The yoke swings about a robot wrist's bend axis, carries the flange drive and houses its gears.

Datum: wrist centre; X toward the forearm, Y along the bend axis.
- Y 120: a driven cheek, three M12 at X -165, Z 0 and ±21; two 12 mm dowels at Z ±42, 24 mm deep.
- From Y -80 outward: a 78 x 10 mm bearing, then a 72 x 8 mm seal.
- X -184: flange reducer, spigot 124 x 26 mm, eight M8 on 152 mm.
- Spur gears 122 mm across at X 0 and -118, Y -124 to -140. Bearings 42 x 12 mm from Y -106 outward on both axes, and from Y -58 at X -118.
- Mitre gears meet at X -118, Y 0.
- A 152 mm barrel turns about Y between the sides. From Y 42 to 50 it flares to a 214 mm flange, which reaches Y 115.
- Payload 1,619 N, 900 N m; bend peak 2,700 N m.
- Greased; light. 300 a year.

The barrel fills the middle, so the yoke is a C: a plate behind the flange reducer, a gear case on one side and a foot for the cheek on the other. It is sand-cast in A356, heat-treated to T6, with two cores for the gear rooms.

The plate lies between X -184 and -146, 38 mm thick. A rounded block of 38 mm radius holds the mitre pair and clears the barrel by 118 - 38 - 76 = 4 mm. Its roof stops at Y 40, about 3 mm clear of the barrel's flare.

The gear room is two 126 mm bores, 2 mm clear of the gears, with walls of about 9 mm or more. Both bearings at X -118 share one bore cut from the gear side, so they line up.

At the foot, the bend peak can twist the joint with its full 2,700 N m. Over the 84 mm between the dowels that is 32 kN on each, or 112 MPa on 12 x 24 mm of reamed hole, which A356-T6 bears. The M12 threads are 34 mm deep for the soft metal.

The model, in CadQuery:

```python
"""Wrist yoke."""

import math
import cadquery as cq

WAYS = {"+X": ((1, 0, 0), (0, 1, 0)), "-X": ((-1, 0, 0), (0, -1, 0)), "+Y": ((0, 1, 0), (-1, 0, 0)),
        "-Y": ((0, -1, 0), (1, 0, 0)), "+Z": ((0, 0, 1), (1, 0, 0))}
MIDDLE = ((0, 0),)
PITCH = {4: 0.7, 6: 1, 8: 1.25, 10: 1.5, 12: 1.75, 16: 2}


def facing(way, x=0, y=0, z=0):
    """The plane through a point that looks one way; on upright planes v is up."""
    return cq.Plane(origin=(x, y, z), xDir=WAYS[way][1], normal=WAYS[way][0])


def polar(r, angle):
    return r * math.cos(math.radians(angle)), r * math.sin(math.radians(angle))


def ring(d, count, start=0):
    return tuple(polar(d / 2, start + 360 * k / count) for k in range(count))


def both(*points):
    """Points, and their images across the u axis."""
    return tuple((u, side * v) for u, v in points for side in (1, -1))


DRAFT, STOCK, LEAD, OVER = 1.1, 3, 0.5, 12  # casting draft, machining stock, lead-in chamfer, room cleared over a seat
PRESS = 0.012
BLEND = 6
J5_OUT = 25
J6_FLANGE, J6_SPIGOT, J6_BACK, J6_SCREW, J6_BOLTS = 170, 124, 26, 8, ring(152, 8, 22.5)
SOFT_THREAD = 2.75

MODULE = 2
SPUR_TEETH = 59
B6812 = (60, 78, 10)
B6004 = (20, 42, 12)
J5_FACE = 95
CASE_IN = -80
CASE_OUT = -152
CASE_FLOOR = -118
SPINDLE_BEARING_Y = -58
BLOCK_FLOOR = -42
YOKE_SEAL, SEAL_LAND = (60, 72, 8), (52, 11)  # its lip runs on a hardened, plunge-ground sleeve: bore, length
IDLER_X, J6_FACE, YOKE_PLATE_X, BLOCK_R, BLOCK_Y, BLOCK_ROOM = -MODULE * SPUR_TEETH, -184, -146, 38, 40, 31
CHEEK_Y = J5_FACE + J5_OUT
FOOT_HALF = 52
CASE = ((74, 0), (72, 32, 10), (25, 74, 25), (-150, 74, 40), (-191, 62, 8), (-193, 0), (-191, -62, 8), (-150, -74, 40), (25, -74, 25), (72, -32, 10))
COVER = facing("-Y", y=CASE_OUT)
FOOT = facing("+Y", y=CHEEK_Y)
FOOT_DOWEL = (12, 45)  # two of them take J5's torque from cheek to yoke
J6_MOUNT, GEAR_ROOM_D = facing("-X", J6_FACE), MODULE * (SPUR_TEETH + 4)
BLOCK_SIDE = ((IDLER_X, 0, BLOCK_R), (YOKE_PLATE_X - 10, 58, 6), (YOKE_PLATE_X - 10, -58, 6))
BLOCK_FLANK = math.degrees(math.atan2(BLOCK_SIDE[1][1], BLOCK_SIDE[1][0] - IDLER_X) - math.acos((BLOCK_R - BLOCK_SIDE[1][2]) / math.dist(BLOCK_SIDE[0][:2], BLOCK_SIDE[1][:2])))
J6_GREASE = cq.Plane(cq.Location((IDLER_X, -20, 0), (0, 1, 0), 90 - BLOCK_FLANK) * cq.Location((-16, 0, BLOCK_R)))


def belt(plane, circles):
    """The figure that a belt makes anticlockwise round circles (u, v, radius)."""
    angles = [math.degrees(math.atan2(b[1] - a[1], b[0] - a[0]) - math.acos((a[2] - b[2]) / math.dist(a[:2], b[:2]))) for a, b in zip(circles, circles[1:] + circles[:1])]
    figure = cq.Workplane(plane)
    for k, (u, v, r) in enumerate(circles):
        turn = (angles[k] - angles[k - 1]) % 360
        arc = [polar(r, angles[k - 1] + turn * part) for part in (0, 0.5, 1)]
        start, middle, end = [(u + du, v + dv) for du, dv in arc]
        figure = figure.lineTo(*start) if k else figure.moveTo(*start)
        figure = figure.threePointArc(middle, end)
    return figure.close()


def between(axis, low, high, reach=1200):
    """The room between two cast walls across an axis, each with its draft from the parting."""
    rise = min(400, 0.45 * (high - low) / math.tan(math.radians(DRAFT)))
    lean = rise * math.tan(math.radians(DRAFT))
    return (
        cq.Workplane(axis + "Z").workplane(offset=-reach)
        .polyline([(low, 0), (low + lean, -rise), (high - lean, -rise), (high, 0), (high - lean, rise), (low + lean, rise)])
        .close().extrude(2 * reach)
    )


def blend(casting, radius=BLEND):
    """Rounds the inside corners."""
    body = casting.val()
    faces = [(face, face.Edges()) for face in body.Faces()]

    def inside_corner(edge):
        middle = edge.positionAt(0.5)
        normals = [face.normalAt(middle) for face, edges in faces if any(edge.isSame(other) for other in edges)]
        return normals[0].dot(normals[-1]) < 0.95 and body.isInside(middle + (normals[0] - normals[-1]) * 0.2)

    return casting.edges().filter(inside_corner).fillet(radius)


def turned(plane, points, corners):
    """Round cutters at the points of a plane, from their half section (radius, height)."""
    cutter = cq.Workplane("XZ").polyline(corners).close().revolve(360, (0, 0), (0, 1)).val()
    return cq.Workplane(plane).pushPoints(points).eachpoint(lambda place: cutter.moved(place), True)


def seat(plane, d, depth, points=MIDDLE):
    """A bore with a lead-in chamfer."""
    r = d / 2
    return turned(plane, points, [(0, 1), (r + LEAD, 1), (r + LEAD, 0), (r, -LEAD), (r, -depth), (0, -depth)])


def bearing_seat(plane, size, depth=0):
    """An N6 bore for a bearing (bore, outside, width)."""
    return seat(plane, size[1] - PRESS, depth or size[2])


def drilled(plane, points, d, depth):
    r = d / 2
    return turned(plane, points, [(0, 1), (r, 1), (r, -depth), (0, -depth - r * math.tan(math.radians(20)))])


def reamed(plane, points, d, depth):
    r, core = d / 2, (d - 0.3) / 2
    return turned(plane, points, [(0, 1), (r, 1), (r, -depth), (core, -depth), (0, -depth - core * math.tan(math.radians(20)))])


def tapped(plane, points, d, depth, pitch=0):
    pitch = pitch or PITCH[d]
    r, core = d / 2, round(d - pitch, 1) / 2
    deep = depth + 2 * pitch  # how deep the drill goes at its full diameter
    return turned(plane, points, [(0, 1), (r, 1), (r, -depth), (core, -depth), (core, -deep), (0, -deep - core * math.tan(math.radians(20)))])


def tapped_through(plane, points, d, thickness):
    return tapped(plane, points, d, thickness + 3 * PITCH[d])


def zero_mark(plane):
    """One of two witness marks that stand in line at an axis's zero."""
    return drilled(plane, MIDDLE, 3, 2)


def yoke_core():
    room, floor = J6_SPIGOT / 2 - STOCK, J6_FACE + J6_BACK - 2
    core = (
        cq.Workplane("XY")
        .polyline([(-260, 0), (-260, room), (floor, room), (floor, BLOCK_ROOM - 0.5), (IDLER_X, BLOCK_ROOM - 0.5), (IDLER_X, 0)])
        .close().revolve(360, (0, 0), (1, 0))
    )
    core = core.union(cq.Workplane(facing("+Y", IDLER_X, BLOCK_FLOOR)).circle(BLOCK_ROOM).extrude(BLOCK_ROOM - BLOCK_FLOOR))
    return core.union(cq.Workplane(facing("-Y", IDLER_X, BLOCK_FLOOR)).circle(15).extrude(BLOCK_FLOOR - CASE_FLOOR + STOCK))


def gear_room_core():
    d = GEAR_ROOM_D - 2 * STOCK
    return cq.Workplane(facing("-Y", IDLER_X / 2, CASE_FLOOR - STOCK)).slot2D(d - IDLER_X, d).extrude(90)


def yoke_casting():
    case = cq.Workplane("XZ").polyline([corner[:2] for corner in CASE]).close().extrude(200)
    for x, z, *radius in CASE:
        if radius:
            case = case.edges("|Y").edges(cq.selectors.NearestToPointSelector((x, -100, z))).fillet(radius[0])
    case = case.intersect(between("Y", CASE_OUT - 4, CASE_IN))

    block = belt(facing("-Y", y=100), BLOCK_SIDE).extrude(200)
    block = block.intersect(between("Y", CASE_IN - 10, BLOCK_Y))

    plate = belt(facing("+X", -200), ((0, 0, J6_FLANGE / 2 + 2), (CHEEK_Y + 20, 6 - FOOT_HALF, 4), (CHEEK_Y + 20, FOOT_HALF - 6, 4))).extrude(70)
    plate = plate.intersect(between("X", J6_FACE - 4, YOKE_PLATE_X)).intersect(between("Y", -200, CHEEK_Y + 4))

    casting = blend(plate.union(case).union(block), BLEND / 2)
    return casting.cut(yoke_core()).cut(gear_room_core())


# milled pads and the spot face for J6's reducer
yoke = (
    yoke_casting()
    .cut(cq.Workplane(FOOT).center(165, 0).rect(70, 170).extrude(OVER))
    .cut(cq.Workplane(J6_MOUNT).circle(J6_FLANGE / 2 + 3).extrude(OVER))
    .cut(cq.Workplane(COVER).center(-57.5, 0).rect(295, 180).extrude(OVER))
)

# bores
yoke = (
    yoke
    .cut(bearing_seat(facing("+Y", y=CASE_IN), B6812))
    .cut(seat(facing("+Y", y=CASE_IN - B6812[2]), YOKE_SEAL[1], YOKE_SEAL[2] + 1))
    .cut(seat(facing("+Y", y=CASE_IN - B6812[2] - YOKE_SEAL[2] - 1), YOKE_SEAL[0] + 2, SEAL_LAND[1] - YOKE_SEAL[2]))
    .cut(seat(J6_MOUNT, J6_SPIGOT, J6_BACK + 1))
    .cut(seat(COVER, GEAR_ROOM_D, CASE_FLOOR - CASE_OUT, ((0, 0), (IDLER_X, 0))))
    .cut(bearing_seat(facing("-Y", y=CASE_FLOOR), B6004))
    .cut(seat(facing("-Y", y=CASE_FLOOR + B6004[2]), 36, 16))
    .cut(bearing_seat(facing("-Y", IDLER_X, CASE_FLOOR), B6004, SPINDLE_BEARING_Y - CASE_FLOOR))
    .cut(seat(facing("-Y", IDLER_X, SPINDLE_BEARING_Y), 36, BLOCK_FLOOR - SPINDLE_BEARING_Y + 1))
)

# holes
yoke = (
    yoke
    .cut(tapped(FOOT, ((165, 0), *both((165, 21))), 12, 34))
    .cut(reamed(FOOT, both((165, 42)), FOOT_DOWEL[0], 26))
    .cut(tapped(J6_MOUNT, J6_BOLTS, J6_SCREW, SOFT_THREAD * J6_SCREW))
    .cut(tapped(COVER, both((64, 27), (-38, 66.5), (-88, 66.5), (-176, 52)), 6, 14))
    .cut(tapped_through(facing("+Z", IDLER_X / 2, (CASE_FLOOR + CASE_OUT) / 2, CASE[2][1]), MIDDLE, 10, 14))  # drain of the spur gears' room
    .cut(tapped(J6_GREASE, MIDDLE, 10, 20, 1))
    .cut(tapped_through(facing("+Y", IDLER_X, BLOCK_Y), MIDDLE, 16, BLOCK_Y - BLOCK_ROOM))
    .cut(tapped(facing("-Y", y=CASE_FLOOR), tuple((x + u, v) for x in (0, IDLER_X) for u, v in ring(50, 3, 90)), 4, 11))  # they keep the outer bearings in
    .cut(zero_mark(facing("+X", CASE[0][0], CASE_IN - 6)))
    .cut(zero_mark(facing("+Z", J6_FACE + 6, 0, J6_FLANGE / 2 + 2)))
)

result = yoke
```
